The left side of a camera head's base has to carry all its sockets and come off with them. Heights are above the table, in mm; widths are from the middle, minus towards the front.

It fits between front and rear walls with inner faces at ±76.5. Their M3 screws enter sideways, 10.5 behind the panel's face, at heights 16 and 43. The floor's top is at 11.5, and its edge lies 1.6 behind the panel's face. A deck at 87 to 90 stands close behind the panel, and its side flanges come down to 72.5 along the walls. For the upper sockets' nuts it has notches 9 wide at -32.5 and 10, which reach to 6 behind the panel's face. From 55.5 up, moulded covers surround the panel, with a window 130 wide that ends at 98.

Sockets: four D-size (24 hole, 26 x 31 flange, two M3 on a 19 x 24 diagonal), and a mains inlet with a 47.5 x 27.5 cut-out, M3 screws 40 apart across its short side and a 52 x 49 outline. Add an earth point, and an M3 pillar for the cable clip at -58, height 49. Plugs are pulled daily. 300 a year.

Daily plugging asks for a stiff, earthed face, so I take 1.5 mm DC01, laser-cut with two bends and powder coated. The bends form side flanges 16.5 mm deep. They slide between the walls with 0.25 mm of play a side, and hold self-clinching nuts for the wall screws. An M3 nut needs 4.8 mm from its middle to the sheet's edge, or the edge may bulge as it is pressed in. The lower ones have only 4.2 mm, as the walls' screws set them at 16 mm and the flange ends at 11.8 mm. Even right down on the floor it would give them just 4.5 mm. So a stop in the press backs the flange's lower edge while these two nuts go in, and each edge is then checked for bulging, as the floor lies only 0.3 mm below. Holes at 17 mm would give 5.2 mm and need no stop, but only if panel and walls change together; I propose that to the walls' designer.

The flanges stop at 72 mm, just below the deck's. Above that the face runs on flat to 97.5 mm and is narrowed to 145 mm. The deck backs it there.

Five sockets don't fit in one row. Three D-size ones stand at height 29, below the covers, 30 mm apart; their 26 mm flanges leave 4 mm between. The fourth and the mains inlet stand above them in the window, at 74 and 70.5. The inlet's outline still clears the lower flanges by about 1.6 mm.

The clip's pillar gets a countersunk hole, so its screw is flush outside. A 4 mm hole takes the pressed earth stud.

CAD program (CadQuery, mm):

```python
"""Connector panel, in the head's frame: its outer face is at x = -69.5, y runs from front to rear about the middle, and z is up from the table."""

import cadquery as cq

SHEET = 1.5
M3_CLEAR = 3.4
M3_SINK = 5.5
CLINCH_HOLE, STUD_HOLE = 4.2, 4  # every M3 thread in thin sheet is a self-clinching nut
NEST_PLAY = 0.25  # a side, where one bent piece goes into another; the laps are masked from the powder
TRAY_X, TRAY_Y, TRAY_BOTTOM, TRAY_TOP = 69.5, 78, 8.5, 97.5
FLOOR_Z = 10  # the height of the feet
FLOOR_TOP = FLOOR_Z + SHEET
PANEL_SCREW_X, PANEL_SCREW_Z, PANEL_FLANGE_X, PANEL_FLANGE_TOP = -59, (16, 43), -53, 72  # the lower nuts lie 4.2 from the flange's edge, which a stop backs as they are pressed in
PANEL_EARTH = (52, 58)
LOOM_BEND = 27
COIL_AT = (-42, 44)
LOOM_POST_Z = 49
D_HOLE = 24
D_SCREWS = [(-9.5, 12), (9.5, -12)]
SDI_OUT_AT, SDI_IN_AT, DMX_IN_AT, DMX_OUT_AT = (-53, 29), (-42, 74), (-23, 29), (7, 29)
INLET_AT, INLET_CUT, INLET_SCREW = (10, 70.5), (47.5, 27.5), 20  # IEC 60320 C14 with switch and fuse
CLIP_REACH = 11
SIDES = (-1, 1)

D_SOCKETS = [SDI_OUT_AT, SDI_IN_AT, DMX_IN_AT, DMX_OUT_AT]
LEFT_FACE = cq.Plane(origin=(-TRAY_X, 0, 0), xDir=(0, -1, 0), normal=(-1, 0, 0))
SOCKET_SCREWS = [(-y + u, z + v) for y, z in D_SOCKETS for u, v in D_SCREWS]
INLET_SCREWS = [(-INLET_AT[0], INLET_AT[1] + s * INLET_SCREW) for s in SIDES]
PANEL_SCREWS = [(PANEL_SCREW_X, z) for z in PANEL_SCREW_Z]
LOOM_POST_SCREW = (-(COIL_AT[0] - LOOM_BEND + CLIP_REACH), LOOM_POST_Z)

y = TRAY_Y - 1.5 * SHEET - NEST_PLAY  # the middle of the flange's sheet
outer, inner = y + SHEET / 2, y - SHEET / 2
bend_x, bend_y = -TRAY_X + 2 * SHEET, outer - 2 * SHEET  # the centre of the bend; its inside radius is the sheet's thickness
flange_bottom = FLOOR_TOP + 0.3

# the bent sheet, with its two flanges
flanges = (
    cq.Workplane("XY", origin=(0, 0, flange_bottom))
    .moveTo(PANEL_FLANGE_X, -outer)
    .lineTo(bend_x, -outer)
    .tangentArcPoint((-TRAY_X, -bend_y), relative=False)
    .lineTo(-TRAY_X, bend_y)
    .tangentArcPoint((bend_x, outer), relative=False)
    .lineTo(PANEL_FLANGE_X, outer)
    .lineTo(PANEL_FLANGE_X, inner)
    .lineTo(bend_x, inner)
    .tangentArcPoint((-TRAY_X + SHEET, bend_y), relative=False)
    .lineTo(-TRAY_X + SHEET, -bend_y)
    .tangentArcPoint((bend_x, -inner), relative=False)
    .lineTo(PANEL_FLANGE_X, -inner)
    .close()
    .extrude(PANEL_FLANGE_TOP - flange_bottom)
)

face = (
    cq.Workplane(LEFT_FACE)
    .center(0, (TRAY_BOTTOM + TRAY_TOP) / 2)
    .rect(2 * (y - 2 * SHEET), TRAY_TOP - TRAY_BOTTOM)
    .extrude(-SHEET)
)

inlet = (
    cq.Workplane(LEFT_FACE)
    .center(*(-INLET_AT[0], INLET_AT[1]))
    .placeSketch(cq.Sketch().rect(*INLET_CUT).vertices().fillet(2))
    .extrude(-SHEET)
)

clinch_holes = (
    cq.Workplane("XZ")
    .pushPoints(PANEL_SCREWS)
    .circle(CLINCH_HOLE / 2)
    .extrude(TRAY_Y, both=True)
)

panel = (
    flanges.union(face)
    .cut(inlet)
    .cut(clinch_holes)
    .copyWorkplane(cq.Workplane(LEFT_FACE))
    .pushPoints([(-y, z) for y, z in D_SOCKETS])
    .circle(D_HOLE / 2)
    .pushPoints(SOCKET_SCREWS + INLET_SCREWS)
    .circle(M3_CLEAR / 2)
    .pushPoints([(-PANEL_EARTH[0], PANEL_EARTH[1])])
    .circle(STUD_HOLE / 2)
    .cutBlind(-SHEET)
    .copyWorkplane(cq.Workplane(LEFT_FACE))
    .pushPoints([LOOM_POST_SCREW])
    .cskHole(M3_CLEAR, M3_SINK, 90, depth=SHEET)
)

result = panel
```
